Two beams, back to back, form the top of a 30 t shop press and take the jack's upward push. Design one of them. Measure from the press's centreline and the beam's mid-height.

- Ends: each is bolted flat against a post by two M16 bolts, 296 mm out and 26 mm above and below mid-height. The posts' outer backs are 325 mm out.
- Back: a steel doubler 400 long, 108 high and 12.7 thick is welded to it at mid-span.
- Underside: a thrust plate 190 mm long is welded on, 54 mm below mid-height. It reaches 39.4 mm out from the beam's back.
- Load: 147 kN up through the thrust plate, held down equally at the ends.
- Height above mid-height: at most 60 mm.
- Damp workshop; bolt heads must be reachable from outside.

The press is built 2,000 times a year, so 4,000 beams are needed.

Bending beside the thrust plate governs: 73.5 kN x 201 mm = 14.8 kN·m. A hot-rolled S355 channel, 108 x 44 x 7, has a modulus of 38 cm³ and would see 388 MPa alone, above its yield of 355. With the doubler it has 63 cm³ and sees 235 MPa. Past the doubler's end the moment falls to 7.1 kN·m, and the channel alone sees 185 MPa.

The flanges point outward, so the flat web lies against posts and doubler and the bolt heads stay open to a spanner. At 44 mm, the lower flange leaves a 4.6 mm ledge beside the thrust plate for the weld.

Each bolt brings 36.75 kN, which is 328 MPa of bearing in the 7 mm web; 6 mm would see 383.

The beam is sawn to 650 mm, flush with the posts. Its flange corners are rounded to 10 mm and four 17.5 mm holes are drilled. It is powder coated after welding.

The part in FreeCAD (millimetres):

```python
"""Header beam, lying on its back: X runs along it from the press's centreline, Y is height from mid-height, Z points outward from its back."""

import FreeCAD as App
import Part
from FreeCAD import Vector

M16_HOLE = 17.5
WIDTH = 650
HEADER_DEPTH, HEADER_FLANGE, HEADER_T, HEADER_BOLT_PITCH, BEAM_CORNER = 108, 44, 7, 52, 10
HEADER_BOLT_INSET = 29  # from the beam's end; inside the post, a ring spanner fits between the nut and the post's back


def rolled_channel(depth, flange, t):
    """Section of a hot-rolled channel: its back on the Y axis, its flanges toward +Z."""
    outline = [
        (-depth / 2, 0),
        (depth / 2, 0),
        (depth / 2, flange),
        (depth / 2 - t, flange),
        (depth / 2 - t, t),
        (-depth / 2 + t, t),
        (-depth / 2 + t, flange),
        (-depth / 2, flange),
        (-depth / 2, 0),
    ]
    return Part.Face(Part.makePolygon([Vector(0, y, z) for y, z in outline]))


HEADER_BOLTS = [(x * (WIDTH / 2 - HEADER_BOLT_INSET), y * HEADER_BOLT_PITCH / 2) for x in (-1, 1) for y in (-1, 1)]
depth = HEADER_DEPTH
flange = HEADER_FLANGE
t = HEADER_T
hole = M16_HOLE
bolts = HEADER_BOLTS

section = rolled_channel(depth, flange, t).translated(Vector(-WIDTH / 2, 0, 0))
beam = section.extrude(Vector(WIDTH, 0, 0))
flange_corners = [
    e
    for e in beam.Edges
    if all(abs(v.Z - flange) < 1e-6 for v in e.Vertexes)
    and abs(e.Vertexes[0].X - e.Vertexes[-1].X) < 1e-6
]
beam = beam.makeFillet(BEAM_CORNER, flange_corners)
bolt_holes = [Part.makeCylinder(hole / 2, t, Vector(x, y, 0)) for x, y in bolts]

result = beam.cut(bolt_holes)
Part.show(result)
```
